As a toy bird rolls, this piece on its front axle must raise an upright rod by 9 mm and let it down again, once per turn and in either direction. The 9 mm axle floats 1 mm sideways and has 0.5 mm of play upwards. The rod, 6.35 mm thick with a flat foot, stands in line above it. The piece turns in a slot 18 mm wide with a roof 30.5 mm above the axle, where a finger needs over 12 mm of room. It is fixed by a 3 mm pin that runs through it and the axle. The rod may press with 430 N if a child leans on the beak. Friction has to be low, because only wheel grip drives it. Quantity: 400 a year.

A plain disc bored off centre gives the same smooth rise both ways. Its lift is twice the offset, so the bore sits 4.5 mm from the middle.

At 25 mm in diameter, 3.45 mm of wood remains at the thin side of the bore. The rim then reaches 17 mm from the axle, and with the play 13 mm stays free under the roof. The disc is 15 mm thick, 1.5 mm clear on each side. After the axle's float, 0.5 mm is left.

It is sliced from maple round, so the grain runs along the axle and the whole rim is side grain, with no end grain to drag on the rod. Wax on the rim lowers the friction further. The pin's hole runs through the centres of both disc and bore, and is drilled with the axle in place.

The part in OpenSCAD (millimetres):

```openscad
// Cam. The origin is the middle of the disc; the axle runs along Z, 4.5 mm off toward +Y.

$fn = 96;

GLUE = 0.1;  // room on the diameter of the glued pin, and of the axle, which stays dry in the cam
FRONT_AXLE_D = 9;
CAM_D = 25;
CAM_T = 15;
CAM_OFFSET = 4.5;
PIN_D = 3;

eps = 0.01;

module pin_hole() {
    rotate([90, 0, 0])
        cylinder(h = 2 * CAM_D, d = PIN_D + GLUE, center = true);
}

module cam() {
    difference() {
        cylinder(h = CAM_T, d = CAM_D, center = true);
        translate([0, CAM_OFFSET, 0])
            cylinder(h = CAM_T + 2 * eps, d = FRONT_AXLE_D + GLUE, center = true);
        pin_hole();
    }
}

cam();
```
